Rotor shaft of a servo motor, up to 3000 rpm. Positions in mm from the mounting face, plus toward the pinion:
- Pinion: 35 bore from +7 to +82, shrunk on; key 10×8×28 centred at +23; M12 draw bolt
- Grease seal: 42 bore, −3.8 to +3.2
- Bearing 6209: −29 to −10, circlip in front
- Rotor core: 48 H7 bore, −140.75 to −41.25, shrunk on
- Bearing 6206: −168 to −152, floating
- Brake hub: 25 bore, −220 to −194; key 8×7×20 at −206; circlip behind
- Dust seal: 20 bore, −229 to −224
- Encoder hub: 10 bore, from −230.5 back; key 3×3×7 at −236.5; M4 screw

Loads: 71.1 N m peak, 1470 N across at +131.5, 490 N along. 3,000 a year.

Everything slides on from one end or the other, so the shaft is thickest at a 54 mm collar and steps down both ways. One side of the collar locates the front bearing, the other the rotor core.

Bending is worst where the pinion's keyway begins: 1470 N × 122.5 mm on about 3,570 mm³ is 50 MPa, reversing every turn. Tempered 42CrMo4 carries that with room for the notch. It is turned from bar, and the keyways are milled.

The seal runs on a 42 mm land, smaller than the 45 mm journal, so the bearing passes over without touching it. The land is hardened against the lip and has a 28° lead-in.

Seats are ground between 60° centres cut in the mouths of the M12 and M4 holes, which keeps them on one axis. Reliefs 2 mm wide and 0.3 mm deep let the wheel run out at each ground shoulder. The core seat is 48.05 mm for its shrink fit.

The model, in build123d:

```python
"""Shaft."""

import math
from build123d import *

FACE_Z = 274  # mounting face
SEAL = (42, 62, 7)
SEAL_LEAD, LAND_Z = (1.75, 3.3), -6  # its land is a step under the bearing's journal, with a lead-in of 28 degrees
FRONT_BEARING = (45, 85, 19)
FRONT_BEARING_Z = -29
JOURNAL_TIGHT = 0.01
STACK_Z, LAMINATION_T, LAMINATIONS = 138, 0.5, 180
STACK_L = LAMINATIONS * LAMINATION_T
CORE_BORE = 48
RING_T = 4
SHRINK = 0.05
COMB_T = 1.5
MAGNET_Z, MAGNETS_L = STACK_Z - COMB_T / 2, STACK_L + COMB_T
REAR_BEARING = (30, 62, 16)
REAR_BEARING_Z = 106
SHOULDER_H, SHAFT_END, SHAFT_D = 7, 79, 35  # standard shaft end above the mounting face
KEY = (10, 8, 28)
KEY_DEPTH = 5
KEY_Z = 23
BOLT_M = 12
SHAFT_THREAD = 25
BRAKE_HUB_Z = 54
BRAKE_HUB_L = 26
BRAKE_SHAFT_D = 25
BRAKE_KEY, BRAKE_KEY_DEPTH, BRAKE_KEY_Z = (8, 7, 20), 4, 68  # DIN 6885
FRONT_CLIP, REAR_CLIP = (42.5, 4.7, 1.75, 6.7, 2.5), (23.9, 3, 1.2, 4.4, 2)  # DIN 471: groove, width, thickness, lug, hole
DUST_SEAL = (20, 30, 5)
STUB_D, STUB_Z, STUB_L, STUB_M, STUB_THREAD = 10, 43.5, 11, 4, 11
STUB_KEY = (3, 3, 7)
STUB_KEY_DEPTH = 1.8
STUB_KEY_Z = 37.5
BEARING_TOP = FRONT_BEARING_Z + FRONT_BEARING[2]
CORE_Z, CORE_L = MAGNET_Z - RING_T, MAGNETS_L + 2 * RING_T
SHAFT_STEPS = [
    (SHAFT_D, SHOULDER_H),
    (SEAL[0], LAND_Z),
    (FRONT_BEARING[0] + JOURNAL_TIGHT, FRONT_BEARING_Z),
    (54, CORE_Z + CORE_L - FACE_Z),
    (CORE_BORE + SHRINK, CORE_Z - FACE_Z),
    (37, REAR_BEARING_Z + REAR_BEARING[2] - FACE_Z),
    (REAR_BEARING[0] + JOURNAL_TIGHT, REAR_BEARING_Z - 2 - FACE_Z),
    (28, BRAKE_HUB_Z + BRAKE_HUB_L - FACE_Z),
    (BRAKE_SHAFT_D, BRAKE_HUB_Z - 3 - FACE_Z),
    (DUST_SEAL[0], STUB_Z - FACE_Z),
    (STUB_D, STUB_Z - STUB_L - FACE_Z),
]
SHAFT_TOPS = [SHAFT_END] + [z for _, z in SHAFT_STEPS[:-1]]
SHAFT_TAIL, RELIEF_W, RELIEF_DEPTH = SHAFT_STEPS[-1][1], 2, 0.3
LAND_STEP, COLLAR_STEP = 1, 3
GROUND_STEPS = (0, 1, 2, 4, 6, 8, 9, 10)  # pinion seat, seal land, front journal, core seat, rear journal, hub seat, dust seal land, encoder stub
SHAFT_RELIEFS = [(round(SHAFT_STEPS[k][0]) - 2 * RELIEF_DEPTH, SHAFT_STEPS[k][1] if k < COLLAR_STEP else SHAFT_TOPS[k] - RELIEF_W, RELIEF_W) for k in GROUND_STEPS]
CLIP_GROOVES = [(FRONT_CLIP[0], BEARING_TOP, FRONT_CLIP[2] + 0.1), (REAR_CLIP[0], BRAKE_HUB_Z - FACE_Z - REAR_CLIP[2] - 0.1, REAR_CLIP[2] + 0.1)]
SHAFT_CORNERS = [[(d / 2, top, 0.5) if k <= COLLAR_STEP else (d / 2, top), (d / 2, low, 0.5) if k >= COLLAR_STEP else (d / 2, low)] for k, ((d, low), top) in enumerate(zip(SHAFT_STEPS, SHAFT_TOPS))]
SHAFT_CORNERS[LAND_STEP] = [(SEAL[0] / 2 - SEAL_LEAD[0], SHOULDER_H), (SEAL[0] / 2, SHOULDER_H - SEAL_LEAD[1]), (SEAL[0] / 2, LAND_Z)]
FRONT_CENTRE_D, REAR_CENTRE_D = 15, 6  # 60 degree centres


def shape(points, plane=Plane.XY):
    """A closed outline through corners; a third number is a chamfer, or with a minus sign a radius."""
    with BuildSketch(plane) as s:
        Polygon(*[p[:2] for p in points], align=None)
        for x, y, edge in [p for p in points if len(p) > 2]:
            corner = s.vertices().sort_by_distance((x, y, 0))[0]
            chamfer(corner, edge) if edge > 0 else fillet(corner, -edge)
    return s.sketch


def section(points):
    return shape(points, Plane.XZ)


def within(contour):
    """The stock between a bored contour and the axis."""
    return section([(0, contour[0][1]), *contour, (0, contour[-1][1])])


def band(d0, d1, z0, z1, edge=0):
    return section([(r, z, edge) if edge else (r, z) for r, z in ((d0 / 2, z0), (d1 / 2, z0), (d1 / 2, z1), (d0 / 2, z1))])


def bore_holes(places, d, depth, z, down=True, point=118):
    """Drilled holes, d across and depth deep below (or above) the level z, ending in the drill's point."""
    way, tip = -1 if down else 1, d / 2 / math.tan(math.radians(point / 2))
    with BuildPart() as hole:
        revolve(section([(0, z), (d / 2, z), (d / 2, z + way * depth), (0, z + way * (depth + tip))]), Axis.Z)
    return [Pos(x, y) * hole.part for x, y in places]


def keyway(key, depth, shaft_d, z):
    with BuildSketch(Plane.YZ.offset(shaft_d / 2 - depth)) as s:
        with Locations((0, z)):
            SlotOverall(key[2], key[0], rotation=90)
    return s.sketch


def centre(d, thread, z, way):
    """A 60 degree centre, d across, in the mouth of a tapped hole."""
    return within([(d / 2, z), (thread / 2, z + way * (d - thread) / 2 * math.sqrt(3))])


with BuildPart() as p:
    revolve(within([corner for step in SHAFT_CORNERS for corner in step]), Axis.Z)
    for d, z, width in SHAFT_RELIEFS + CLIP_GROOVES:
        revolve(band(d, d + 6, z, z + width), Axis.Z, mode=Mode.SUBTRACT)
    add(bore_holes([(0, 0)], BOLT_M, SHAFT_THREAD + 4, SHAFT_END, point=140), mode=Mode.SUBTRACT)
    add(bore_holes([(0, 0)], STUB_M, STUB_THREAD + 2, SHAFT_TAIL, down=False, point=140), mode=Mode.SUBTRACT)
    revolve(centre(FRONT_CENTRE_D, BOLT_M, SHAFT_END, -1), Axis.Z, mode=Mode.SUBTRACT)
    revolve(centre(REAR_CENTRE_D, STUB_M, SHAFT_TAIL, 1), Axis.Z, mode=Mode.SUBTRACT)
    extrude(keyway(KEY, KEY_DEPTH, SHAFT_D, KEY_Z), amount=KEY_DEPTH, mode=Mode.SUBTRACT)
    extrude(keyway(BRAKE_KEY, BRAKE_KEY_DEPTH, BRAKE_SHAFT_D, BRAKE_KEY_Z - FACE_Z), amount=BRAKE_KEY_DEPTH, mode=Mode.SUBTRACT)
    extrude(keyway(STUB_KEY, STUB_KEY_DEPTH, STUB_D, STUB_KEY_Z - FACE_Z), amount=STUB_KEY_DEPTH, mode=Mode.SUBTRACT)

result = p.part
```
